Housing that swings in a robot's fork and carries the torch roll drive; 300 a year, in spatter. Datum: crossing of the wrist axes; x along the swing axis, z up.

- Fork faces: on the left x -72 on a boss of 140 round the swing axis, and -82 beyond it; on the right 91.
- Swing reducer: output face x -67, 72 diameter, six M6 on 38 screwed from +x, 5 mm dowel at z 30. Peak 105 N m.
- Pivot sleeve: x 89, 52 pilot, six M4 on 61. A 4 mm gauge pin enters there at y 36, z 36.
- Pinion shaft: parallel to z at x 60, with a mitre gear from z -8 to -22. Its mate lies on the swing axis, x 68 to 82. Bearing stack 30 diameter, z -29.5 to -66.5; retainer, two M4 at y ±28. Its 47 mm pinion enters from below.
- Roll reducer: face z -123, 132 pilot, 37 deep. Its plate: four M6 at x, y ±67.
- Gear of 77: z -72 to -80.
- Torch liner of 54 on z; seal 66 by 6 from z -67.
- Caps, pressed in from +x once the swing reducer is screwed on: 50 by 3 over its screws, and 52 by 7 from x 34, which shuts the mitre gears' box.
- Front, toward -y: zero plate at z -112, two M3 at x ±21; one M4 screw at x 82, z -64.

Gears run in grease that must be changeable.

One casting joins a ring round the torch liner to two cheeks for the swing axis. It's sand cast in A356, ring up round one core, heat treated to T6, and milled in three clampings.

The cheeks are faced at x -70 and 89, which leaves 2 mm to the fork on each side. The 52 mm bore on the right runs on through the mitre gear's box, so a long key can reach the six M6 screws in the left cheek. They clamp 6.5 mm of metal, and hold 6 × 10 kN × 0.15 × 19 mm ≈ 170 N m by friction, against 105.

From below, the bores step down in line: reducer pilot, gear room, seal seat and liner. The pinion's bore beside them is 51 wide, to pass its 47 mm teeth, then 30 up to a shoulder for the bearings. Four M8 x 1 ports give each gear room an inlet and an outlet for grease.

The model, in FreeCAD:

```python
"""Wrist housing."""

import math
import FreeCAD as App
import Part
from FreeCAD import Vector

STOCK, LEAD_IN, CUTTER_R = 3, 0.8, 10
DRILL_POINT = 140
SMALL_DOWEL = (5, 10)
GAUGE_PIN = 4
DOWEL_SPARE = 0.5  # a link's dowel hole is this much deeper than half the dowel
PLUG_PITCH = 1  # the grease ports take taper plugs DIN 906, M8 x 1
METRIC = {3: (0.5, 3.4), 4: (0.7, 4.5), 6: (1, 6.6), 8: (1.25, 9)}  # pitch, clearance hole
WAYS = {"+X": ((1, 0, 0), (0, 1, 0)), "-X": ((-1, 0, 0), (0, -1, 0)), "+Y": ((0, 1, 0), (-1, 0, 0)),
        "-Y": ((0, -1, 0), (1, 0, 0)), "+Z": ((0, 0, 1), (1, 0, 0)), "-Z": ((0, 0, -1), (1, 0, 0))}


class Hub(tuple):
    """A round end of an outline, by its centre; plain triples are corners with their radius."""


def facing(way, level, at=(0, 0)):
    """The placement that looks along `way` at that coordinate; `at` holds the other two coordinates."""
    a, b = at
    origin = {"X": (level, a, b), "Y": (a, level, b), "Z": (a, b, level)}[way[1]]
    z_dir, x_dir = Vector(*WAYS[way][0]), Vector(*WAYS[way][1])
    return App.Placement(Vector(*origin), App.Rotation(x_dir, z_dir.cross(x_dir), z_dir, "ZXY"))


def polar(r, angle):
    return r * math.cos(math.radians(angle)), r * math.sin(math.radians(angle))


def ring(pcd, count):
    return [polar(pcd / 2, 360 * k / count) for k in range(count)]


def grid(half_a, half_b):
    return sorted({(i * half_a, j * half_b) for i in (-1, 1) for j in (-1, 1)})


def shifted(spots, at):
    return [(a + at[0], b + at[1]) for a, b in spots]


def box_corners(a0, b0, a1, b1, r):
    return [(a0, b0, r), (a1, b0, r), (a1, b1, r), (a0, b1, r)]


def headings(circles):
    return [math.atan2(d - b, c - a) + math.asin((r - s) / math.hypot(c - a, d - b))
            for (a, b, r), (c, d, s) in zip(circles, circles[1:] + circles[:1])]


def outline(corners, inset=0):
    """A wire of straights and tangent arcs, anticlockwise through convex corners and hubs, set in by `inset`."""
    out = headings([c if isinstance(c, Hub) else (c[0], c[1], 0) for c in corners])
    turns = [(out[k] - out[k - 1]) % math.tau for k in range(len(out))]
    circles = []
    for k, corner in enumerate(corners):
        a, b, r = corner
        if not isinstance(corner, Hub):
            half = turns[k] / 2
            middle = out[k - 1] + half
            a, b = a - r * math.sin(middle) / math.cos(half), b + r * math.cos(middle) / math.cos(half)
        circles.append((a, b, r - inset))

    def touch(c, h):
        return Vector(c[0] + c[2] * math.sin(h), c[1] - c[2] * math.cos(h), 0)

    edges = []
    for k, circle in enumerate(circles):
        start, middle, end = [touch(circle, out[k - 1] + turns[k] * t) for t in (0, 0.5, 1)]
        edges.append(Part.Arc(start, middle, end).toShape())
        edges.append(Part.LineSegment(end, touch(circles[(k + 1) % len(circles)], out[k])).toShape())
    return Part.Wire(edges)


def slab(corners, axis, low, high):
    """An outline drawn along an axis from low to high."""
    way = {"X": "+X", "Y": "-Y", "Z": "+Z"}[axis]
    along = Vector(*WAYS["+" + axis][0])
    face = Part.Face(outline(corners)).transformed(facing(way, low).toMatrix())
    return face.extrude(along * (high - low))


def drafted(corners, low, high, edge=0, draft=1):
    """An outline drawn up along Z, with draft away from its foot and a rounded top edge."""
    foot = outline(corners)
    top = outline(corners, (high - low) * math.tan(math.radians(draft)))
    foot.translate(Vector(0, 0, low))
    top.translate(Vector(0, 0, high))
    solid = Part.makeLoft([foot, top], True, True)
    if edge:
        solid = solid.makeFillet(edge, [e for e in solid.Edges if abs(e.CenterOfMass.z - high) < 1e-3])
    return solid


def lathed(profile):
    """The solid of an (r, z) profile about Z."""
    points = [Vector(r, 0, z) for r, z in profile]
    return Part.Face(Part.makePolygon(points + points[:1])).revolve(Vector(0, 0, 0), Vector(0, 0, 1), 360)


def bore(way, level, d, depth, at=(0, 0), fit=False):
    """A round seat sunk from a face, with a lead-in if it is a fit."""
    r = d / 2
    mouth = [(r, -LEAD_IN), (r + LEAD_IN, 0)] if fit else [(r, 0)]
    return lathed([(0, -depth), (r, -depth), *mouth, (0, 0)]).transformed(facing(way, level, at).toMatrix())


def flat(way, level, box, above):
    """A milled face: all that stands above it inside the box (a0, b0, a1, b1) is taken off."""
    ends = sorted((level, level + above * int(way[0] + "1")))
    return slab(box_corners(*box, CUTTER_R), way[1], *ends)


def holes(way, level, spots, d, depth, drill, shoulder, above=0):
    """Drilled holes; depth is that of the full diameter, or of the thread, and shoulder that of the drill."""
    r, core = d / 2, drill / 2
    tip = shoulder + core / math.tan(math.radians(DRILL_POINT / 2))
    profile = [(0, -tip), (core, -shoulder)]
    if r > core:
        profile += [(core, -depth), (r, -depth)]
    hole = lathed([*profile, (r, above), (0, above)])
    return [hole.transformed(facing(way, level, at).toMatrix()) for at in spots]


def tapped(way, level, spots, size, reach, above=0, fine=0):
    """Threads for screws that reach so far in."""
    depth = reach + 2 * METRIC[size][0]
    pitch = fine or METRIC[size][0]
    drill = round((size - pitch) * 20 + 0.01) / 20
    return holes(way, level, spots, size, depth, drill, depth + 2 * pitch, above)


def cleared(way, level, spots, size, thickness):
    """Clearance holes."""
    d, depth = METRIC[size][1], thickness + 0.5
    return holes(way, level, spots, d, depth, d, depth)


def reamed(way, level, spots, d, depth):
    """H7 holes, for dowels and gauge pins."""
    spare = 1  # how far the drill goes past a reamer
    return holes(way, level, spots, d, depth, round(d - 0.2, 2), depth + spare)


A5_FLANGE_T = 8
A5_OUTPUT = 72
A5_OUT = 28
A5_OUT_BOLTS = ring(38, 6)
A5_DOWEL = [(0, 30)]
A6_FLANGE = 132
BEARINGS = {"6200": (10, 30, 9)}
ZERO_T = 1.5
ZERO_SCREWS = grid(21, 0)
CAP_D = 50
FORK_OUT = 103
A5_ZERO_AT = (36, 36)  # at the zero of A5, the swing axis, a gauge pin passes the fork into the right cheek
A5_SEAT = -FORK_OUT + A5_FLANGE_T
RING_FACE = -123
RING_TOP_Z = -74
RING_DOME = -57
LEFT_CHEEK, RIGHT_CHEEK, BEVEL_BOX = (-70, -52), (68, 89), 36
A6_GEAR, A6_PINION = (1, 75), (1, 45)  # module, teeth
PINION_AT = (A6_GEAR[0] * (A6_GEAR[1] + A6_PINION[1]) / 2, 0)
RING_PLAN = [(-80, -80, 48), (72, -80, 40), (94, -30, 20), (94, 30, 20), (72, 80, 40), (-80, 80, 48)]
RING_BOLTS, SLEEVE_BOLTS, SLEEVE_SEAT = grid(67, 67), ring(61, 6), 52
PINION_BEARINGS = (30, 57)
SHIM = 0.5
RETAINER_BOLTS = grid(0, 28)
PINION_SHOULDER, RETAINER_SEAT = PINION_BEARINGS[0] - SHIM, PINION_BEARINGS[1] + BEARINGS["6200"][2] + SHIM
A5_FACE, RING_PAD = A5_SEAT + A5_OUT, box_corners(-28, -84, 28, -56, 4)
WRIST_PORTS = [("+Z", BEVEL_BOX - 1, (52, 0)), ("+Y", 37, (52, -PINION_BEARINGS[0] + 22)),
               ("+Z", RING_DOME, (0, 39)), ("-X", RING_PLAN[0][0] + 1, (0, RING_FACE + 26))]
WRIST_UNDER = [flat("-Z", RING_FACE, (-88, -88, 101, 88), above=7),
               bore("-Z", RING_FACE, A6_FLANGE, 13, fit=True),
               bore("-Z", RING_FACE + 13, 121, 26),
               bore("-Z", RING_FACE + 39, 87, 17),
               bore("-Z", RING_FACE + 56, 66, 6, fit=True),
               bore("-Z", RING_FACE + 62, 57, 6),
               *(bore("-Z", RING_FACE, 14, -RING_FACE - RETAINER_SEAT, at) for at in shifted(RETAINER_BOLTS, PINION_AT)),
               bore("-Z", RING_FACE, 51, -RING_FACE - RETAINER_SEAT, PINION_AT),
               bore("-Z", -RETAINER_SEAT, 30, RETAINER_SEAT - PINION_SHOULDER, PINION_AT, fit=True),
               bore("-Z", -PINION_SHOULDER, 27.5, 10, PINION_AT)]
WRIST_LEFT = [flat("-X", LEFT_CHEEK[0], (-80, -73, 80, 76), above=8),
              bore("-X", LEFT_CHEEK[0], A5_OUTPUT, A5_FACE - LEFT_CHEEK[0], fit=True)]
WRIST_RIGHT = [flat("+X", RIGHT_CHEEK[1], (-84, -136, 84, 72), above=8),
               bore("+X", RIGHT_CHEEK[1], SLEEVE_SEAT, RIGHT_CHEEK[1] - BEVEL_BOX + 4, fit=True)]
WRIST_SPOT = bore("+X", LEFT_CHEEK[1] + 3, CAP_D, 11.5)
WRIST_DRILLED = [*tapped("-Z", RING_FACE, RING_BOLTS, 6, 12),
                 *cleared("-X", A5_FACE, A5_OUT_BOLTS, 6, 17),
                 *reamed("-X", A5_FACE, A5_DOWEL, SMALL_DOWEL[0], SMALL_DOWEL[1] / 2 + DOWEL_SPARE),
                 *tapped("+X", RIGHT_CHEEK[1], SLEEVE_BOLTS, 4, 11),
                 *reamed("+X", RIGHT_CHEEK[1], [A5_ZERO_AT], GAUGE_PIN, 8),
                 *tapped("-Z", -RETAINER_SEAT, shifted(RETAINER_BOLTS, PINION_AT), 4, 9)]
for way, level, at in WRIST_PORTS:
    WRIST_DRILLED += tapped(way, level, [at], 8, 15, above=2, fine=PLUG_PITCH)
WRIST_DRILLED += tapped("-Y", RING_PAD[0][1] + 0.14, shifted(ZERO_SCREWS, (0, RING_FACE + 11)), 3, 6 - ZERO_T, above=1)
WRIST_DRILLED += tapped("-Y", -59.7, [(82, -64)], 4, 6, above=1)
WRIST_ROOM = [(0, RING_FACE - STOCK), (57.5, RING_FACE - STOCK), (57.5, RING_FACE + 15), (72, RING_FACE + 18),
              (72, RING_FACE + 35), (26, RING_FACE + 37), (26, RING_DOME), (0, RING_DOME)]


def wrist_outside():
    bottom = RING_FACE - STOCK

    def upright(x0, x1):
        return drafted(box_corners(x0, -120, x1, 120, 6), bottom, 80)

    bosses = [Part.makeCone(12, 11, RING_FACE + 26 - bottom, Vector(a, b, bottom)) for a, b in RING_BOLTS]
    dome = Part.makeCone(66, 46, RING_DOME - RING_TOP_Z + 1, Vector(0, 0, RING_TOP_Z - 1))
    pad = drafted(RING_PAD, bottom, RING_DOME - 3, edge=2)
    left = slab([(-69, bottom - 4, 2), (69, bottom - 4, 2), Hub((0, 0, 62))], "X", -90, -40)
    left = left.common(upright(LEFT_CHEEK[0] - 6, LEFT_CHEEK[1] + 2))
    right = slab([(-61, bottom - 4, 2), (50, bottom - 4, 2), (46, 62, 30), (-57, 62, 6)], "X", 50, 110)
    right = right.common(upright(RIGHT_CHEEK[0] - 2, RIGHT_CHEEK[1] + 6))
    bevel_box = slab([(-40, -80, 2), (40, -80, 2), Hub((0, 0, 36))], "X", 20, 80)
    bevel_box = bevel_box.common(upright(BEVEL_BOX - 3, 90))

    body = drafted(RING_PLAN, bottom, RING_TOP_Z, edge=3)
    for step in (bosses, [dome, pad], [left], [right], [bevel_box]):
        body = body.fuse(step).removeSplitter()
    return body


wrist = wrist_outside()
wrist = wrist.cut(lathed(WRIST_ROOM)).removeSplitter()
# faces and seats, and then holes
wrist = wrist.cut([*WRIST_UNDER, *WRIST_LEFT, *WRIST_RIGHT, WRIST_SPOT])
wrist = wrist.cut(WRIST_DRILLED)

result = wrist
Part.show(result)
```
